We need the body that carries a band saw's upper blade guide on its height-adjusting post.

Datum: the blade's middle, level with the side rollers' axes; x right, y back, z up.

- Post: 21.95 mm round, upright at x = 0, y = 70. The saw's arm stops the guide at z = 56.
- Roller yoke: its shank, x = -10 to 1 and z = -6 to 6, slides 5 mm each way along y. The yoke's body comes back to y = 28.
- Thrust shaft: 11.94 mm round, along y at x = -12, z = 28. Its rear end lies at y = 66, and it slides 5 mm each way.
- M6 thumb screws lock the yoke from the right and the shaft from the left.
- Two M8 adjusting studs, 40 mm long, point back to y = 87, at x = 7.5, z = 0 and x = 0, z = 25. Their nuts, 17 mm across, travel between y = 56 and 83.
- Sheet guard: on the right, two M6 bolts at y = 42, z = 17 and 49.

The rollers reach down to z = -11; anything lower costs depth of cut. Allow 107 N backward on the thrust shaft's bearing, from the blade at x = 0. 3,000 a year.

Post, yoke, shaft and guard meet here from three directions, so one casting replaces several joined blocks. I use A356 in a gravity die, with a slide that cores the ring for the post; bores and threads are then machined in a jig.

The block is 23 mm deep along y, which guides yoke and shaft over that length. The yoke's way is broached 11.1 x 12.1 mm: 0.05 mm of play on each side, and the rectangle keeps the yoke from turning. The underside stops at z = -11, level with the rollers, so no cutting depth is lost.

A ring 38 mm across and 22 mm high surrounds the post with 8 mm of wall. One M6 bolt presses on the post. The blade's thrust acts at x = 0, in line with the post, so it doesn't twist the holder round it. The shaft lies 12 mm to the side and takes 107 x 12 = 1,284 N mm into its bore, which is 1,284 / 23 = 56 N at each end.

Behind the block the shaft runs under the ring, only 0.1 mm below its cast underside, and a casting that is a little low would bind it. So drill and reamer for the shaft's 12 mm bore run on behind the block to y = 72, 1 mm past the shaft's rearmost place, and take off whatever hangs into its way. Under a ring that is cast true to size they cut only air.

Local bosses lengthen the threads: 13 mm for the yoke's thumb screw and 11 mm for the ring's bolt. The guard lies on the cast right flank.

CAD program (build123d, mm):

```python
"""Upper guide holder."""

import math
from build123d import *

CUT = Mode.SUBTRACT
DRAFT = 1
CHILL_STOCK = 2
PITCH = {4: 0.7, 5: 0.8, 6: 1, 8: 1.25, 10: 1.5, 12: 1.75, 16: 2}
TAP_DRILL = {4: 3.3, 5: 4.2, 6: 5, 8: 6.8, 10: 8.5, 16: 14}
POST_Y = 70
POST_D = 22
SHANK_XS = (-10, 1)
SHANK_HALF = 6
THRUST_X = -12
THRUST_RISE = 28
THRUST_SHAFT_D = 12
THRUST_BORE_END = 72  # behind the block the reamer clears the shaft's way under a ring that is cast low
HOLDER_FRONT, HOLDER_BACK, HOLDER_SIDE, HOLDER_EDGE = 33, 56, 8, 1
THUMB_Y, THRUST_THUMB_YS = 39, {1: 46, -1: 39}  # the thrust bearing lies above (1) or below (-1) the rollers
YOKE_STUD_X = 7.5
THRUST_STUD_RISE = 25
STUD_END = 87
RING_ZS = (34, 56)
GUARD_BOLT_Y = 42
GUARD_BOLT_ZS = (17, 49)
RING_D, SET_BOLT, SET_BOSS_D, SET_BOSS_X = 38, (POST_Y, sum(RING_ZS) / 2), 13, 22
THUMB_BOSS_X, THUMB_BOSS_HALF, SHANK_BOSS_X, SHANK_BOSS_HALF, HOLDER_WEB_X, THRUST_BOSS_R = 14, 7.5, -13.5, 11, -7, 11
HOLDER_PARTING, GUARD_THREAD, GUARD_DRILLED = HOLDER_BACK - HOLDER_EDGE - 0.5, 11, 12.5
ADJUSTING_STUD_L = 40
STUD_FLOOR = STUD_END - ADJUSTING_STUD_L - 2  # the studs are set with thread locker
RING_CORE = (POST_D - CHILL_STOCK, (0, POST_Y))
SHANK_WAY = (SHANK_XS[0] - 0.05, SHANK_XS[1] + 0.05, -SHANK_HALF - 0.05, SHANK_HALF + 0.05)


def polar(radius, angle, about=(0, 0)):
    return about[0] + radius * math.cos(math.radians(angle)), about[1] + radius * math.sin(math.radians(angle))


SLOPE = math.tan(math.radians(DRAFT))


def across(axis, at):
    return {"x": Plane.YZ.offset(at), "y": Plane.XZ.offset(-at), "z": Plane.XY.offset(at)}[axis]


def outline(*corners):
    """A face through corners (u, v) or (u, v, radius)."""
    face = Face(Wire.make_polygon([corner[:2] for corner in corners]))
    for u, v, radius in (corner for corner in corners if len(corner) == 3):
        face = face.fillet_2d(radius, [face.vertices().sort_by_distance((u, v, 0))[0]])
    return face if face.normal_at().Z > 0 else -face


def oblong(u0, u1, v0, v1, radius=0):
    return outline(*[(u, v, radius) if radius else (u, v) for u, v in ((u0, v0), (u1, v0), (u1, v1), (u0, v1))])


def disc(d, at=(0, 0)):
    return Face(Wire.make_circle(d / 2, Plane(origin=(*at, 0))))


def prism(face, axis, start, end, mode=Mode.ADD, draft=0):
    """Extrudes a sketch along an axis; with draft it narrows from start to end."""
    plane, length = across(axis, start), abs(end - start)
    face = face if face.normal_at().Z > 0 else -face
    solid = Solid.extrude(face, (0, 0, length))
    if draft:
        solid = solid.draft(solid.faces().filter_by(lambda side: abs(side.normal_at().Z) < 0.5), Plane.XY, draft)
    if (end > start) == (axis == "y"):
        solid = solid.mirror(Plane.XY)
    add(plane * solid, mode=mode)


def parted(face, axis, parting, *ends, mode=Mode.ADD, draft=DRAFT):
    """Extrudes a sketch from the parting of a mould; it narrows toward each end."""
    for end in ends:
        prism(face, axis, parting, end, mode, draft)


def boss(d, axis, start, end, *places, mode=Mode.ADD):
    plane = across(axis, (start + end) / 2)
    with Locations(*[plane.location * Pos(*place) for place in places or [(0, 0)]]):
        Cylinder(d / 2, abs(end - start), mode=mode)


def bore(d, axis, start, end, *places):
    boss(d, axis, start, end, *places, mode=CUT)


def blind_thread(d, axis, mouth, end, *places):
    """A tapped hole, drilled two pitches deeper than its thread."""
    bore(d, axis, mouth, end, *places)
    bore(TAP_DRILL[d], axis, end, end + math.copysign(2 * PITCH[d], end - mouth), *places)


def turned(axis, *corners, mode=Mode.ADD):
    """Revolves corners (radius, place along the axis) about that axis."""
    plane, about = {"x": (Plane.YX, Axis.X), "y": (Plane.XY, Axis.Y), "z": (Plane.XZ, Axis.Z)}[axis]
    revolve(plane * outline(*corners), about, mode=mode)


def turned_at(place, axis, *corners, mode=Mode.ADD):
    with BuildPart(mode=Mode.PRIVATE) as body:
        turned(axis, *corners)
    add(Pos(across(axis, 0).from_local_coords(place)) * body.part, mode=mode)


def seat(x, y, z, way):
    """The place of a standard part whose own z points that way."""
    return Plane(origin=(x, y, z), x_dir=Vector(0, 1, 0).cross(Vector(way)) if abs(way[1]) < 0.5 else (1, 0, 0), z_dir=way).location


def holder_side(y):
    return HOLDER_SIDE - (HOLDER_PARTING - y) * SLOPE


def holder_seat(y, z):
    return seat(holder_side(y), y, z, (*polar(1, -DRAFT), 0))


GUARD_SEATS = [holder_seat(GUARD_BOLT_Y, z) for z in GUARD_BOLT_ZS]


def guide_block(way, *far_corners):
    """The block round yoke and shaft; way is 1 where the thrust bearing lies above the rollers, as here, -1 where below."""
    thumb_boss = ((HOLDER_SIDE, -THUMB_BOSS_HALF, 1), (THUMB_BOSS_X, -THUMB_BOSS_HALF, 2), (THUMB_BOSS_X, THUMB_BOSS_HALF, 2), (HOLDER_SIDE, THUMB_BOSS_HALF, 1))
    corners = ((THRUST_X - THRUST_BOSS_R, SHANK_BOSS_HALF, 7.5), (SHANK_BOSS_X, SHANK_BOSS_HALF, 1.5), (SHANK_BOSS_X, -SHANK_BOSS_HALF, 2), (HOLDER_SIDE, -SHANK_BOSS_HALF, 2), *thumb_boss, *far_corners)
    with BuildPart() as body:
        parted(outline(*[(x, way * z, radius) for x, z, radius in corners]), "y", HOLDER_PARTING, HOLDER_FRONT, HOLDER_BACK)
        fillet(body.faces().filter_by(Axis.Y).edges(), HOLDER_EDGE)
    return body.part


def guide_bores(way):
    prism(oblong(*SHANK_WAY), "y", HOLDER_FRONT, HOLDER_BACK, CUT)
    bore(THRUST_SHAFT_D, "y", HOLDER_FRONT, THRUST_BORE_END, (THRUST_X, way * THRUST_RISE))
    blind_thread(8, "y", HOLDER_BACK, STUD_FLOOR, (YOKE_STUD_X, 0), (0, way * THRUST_STUD_RISE))
    bore(6, "x", 0, THUMB_BOSS_X, (THUMB_Y, 0))
    bore(6, "x", THRUST_X, THRUST_X - 2 * way * THRUST_BOSS_R, (THRUST_THUMB_YS[way], way * THRUST_RISE))


def upper_holder_casting():
    """Parted near the back of its block; a slide cores the ring."""
    (low, high), r, boss_top = RING_ZS, RING_D / 2, THRUST_RISE + THRUST_BOSS_R
    with BuildSketch() as plan:
        add(disc(RING_D, (0, POST_Y)))
        add(outline((0, POST_Y - r), (0, POST_Y), polar(r, 180 - DRAFT, (0, POST_Y)), (-r - r * SLOPE, POST_Y - r, 3)))  # square toward the thrust boss
    with BuildPart() as ring:
        extrude(Plane.XY.offset(low) * plan.sketch, high - low)
        prism(oblong(-RING_D, RING_D, low, high), "y", POST_Y - r, POST_Y + RING_D, Mode.INTERSECT, DRAFT)
        fillet(ring.faces().filter_by(lambda face: abs(face.normal_at().Z) > 0.9).edges(), 1.5)
    with BuildPart() as casting:
        add(guide_block(1, (HOLDER_SIDE, high - 0.5, 2), (HOLDER_WEB_X, high - 0.5, 2), (HOLDER_WEB_X, boss_top, 2), (THRUST_X - THRUST_BOSS_R, boss_top, THRUST_BOSS_R)))
        add(ring.part)
        turned_at(SET_BOLT, "x", (0, r - 3), (SET_BOSS_D / 2 + 0.3, r - 3), (SET_BOSS_D / 2 - 0.5, SET_BOSS_X, 1.5), (0, SET_BOSS_X))
        fillet(casting.edges(Select.NEW), 1.5)
        prism(disc(*RING_CORE), "z", high, low, CUT, 1.5)
    return casting.part


with BuildPart() as holder:
    add(upper_holder_casting())
    guide_bores(1)
    bore(POST_D, "z", *RING_ZS, (0, POST_Y))
    bore(6, "x", 0, SET_BOSS_X, SET_BOLT)
    with Locations(*GUARD_SEATS):
        Hole(3, GUARD_THREAD)
        Hole(TAP_DRILL[6] / 2, GUARD_DRILLED)

result = holder.part
```
